A tray lift hangs on an upright ball screw, and this part holds the screw's lower end. Datum: the screw's axis; y runs along the 50 mm wide frame bar below.

- Bearing unit from above: spigot 36 mm, 17 mm long; four M4 screws on a 44 mm circle, at 45°. Its lock nut, 19 mm square, follows below the spigot.
- Thrust: 880 N down, 1,900 N at peak.
- It stands on two spacers on the bar, 20 mm across and 33 mm high, at y -66 and 178, each with an M6 screw from above.
- A 50 mm profile column stands on it at y 120, held by an M12 screw from below.
- Two overrun buffers, 25 mm across with M6 studs, at y -42 and 42.
- A drive belt loops underneath, from the screw to the lift's brake motor at y 360, and must come off without taking down the column.
- 40 a year.

Because the column must not stand inside the belt's loop, the plate bridges the belt and carries the column as well. That makes it 268 mm long, 48 mm wide to stay within the bar, with its feet 244 mm apart.

The foot at y 178 still stands inside the loop, and so does the motor's nearer foot, at y 294. To change the belt, first prop the lift, because its brake is in the motor and holds it only through this belt. Then slacken the belt and take out the M6 screw and the spacer of both these feet. The column stays up.

The weak section is at the bearing's 36 mm bore, where 6 mm is left on each side. At peak the bending there is 1,900 x 66 x 178 / 244 = 91 N m. With 20 mm of thickness that gives 114 MPa, which 6061-T6 bears with a factor of about two.

The bore goes right through, so the lock nut has room below the spigot. The M4 threads are blind, 12 mm deep. The buffers' M6 threads and the M12 clearance hole go through.

I mill it from flat bar in one clamping, so the bore is square to the top face, and tumble it to break the edges.

CAD program (CadQuery, mm):

```python
"""Screw foot plate. It also carries the rear column, so that the belt comes off underneath."""

import math
import cadquery as cq

PITCH = {3: 0.5, 4: 0.7, 5: 0.8, 6: 1, 8: 1.25, 10: 1.5, 12: 1.75, 16: 1.5, 22: 1.5, 25: 1.5, 32: 1.5}  # from M16: ISO fine
CLEAR = {3: 3.4, 4: 4.5, 5: 5.5, 6: 6.6, 8: 9, 10: 11, 12: 13.5}
LEAD_IN = 0.5
BIG = 50
COLUMN_Y = 120
LIFT_PLATE_SCREWS = 66
FOOT_PLATE_END = 178
FOOT_PLATE_T = 20
END_BUFFER_Y = 42
SUPPORT_D = 36
SUPPORT_CIRCLE = 44


def tapped(places, d, depth):
    """A blind thread, with the tap drill three pitches deeper."""
    return places.hole(d, depth).workplaneFromTagged("top").polarArray(
        SUPPORT_CIRCLE / 2, 45, 360, 4
    ).hole(tap_drill(d), depth + math.ceil(3 * PITCH[d]))


def tap_drill(d):
    return {8: 6.8, 12: 10.2}.get(d, d - PITCH[d])


t = FOOT_PLATE_T
part = (
    cq.Workplane("XY", origin=(0, -LIFT_PLATE_SCREWS - 12, 0))
    .box(BIG - 2, FOOT_PLATE_END + LIFT_PLATE_SCREWS + 24, t, centered=(True, False, False))
    .edges("|Z").fillet(3)
    .faces(">Z").workplane(origin=(0, 0, t)).tag("top")
    .pushPoints([(0, -LIFT_PLATE_SCREWS), (0, FOOT_PLATE_END)]).hole(CLEAR[6])
    .workplaneFromTagged("top").cskHole(SUPPORT_D, SUPPORT_D + 2 * LEAD_IN, 90)
)
part = tapped(
    part.workplaneFromTagged("top").polarArray(SUPPORT_CIRCLE / 2, 45, 360, 4), 4, 12
)
part = (
    part.workplaneFromTagged("top")
    .pushPoints([(0, -END_BUFFER_Y), (0, END_BUFFER_Y)]).hole(6)
    .workplaneFromTagged("top").pushPoints([(0, COLUMN_Y)]).hole(CLEAR[12])
)

result = part
```
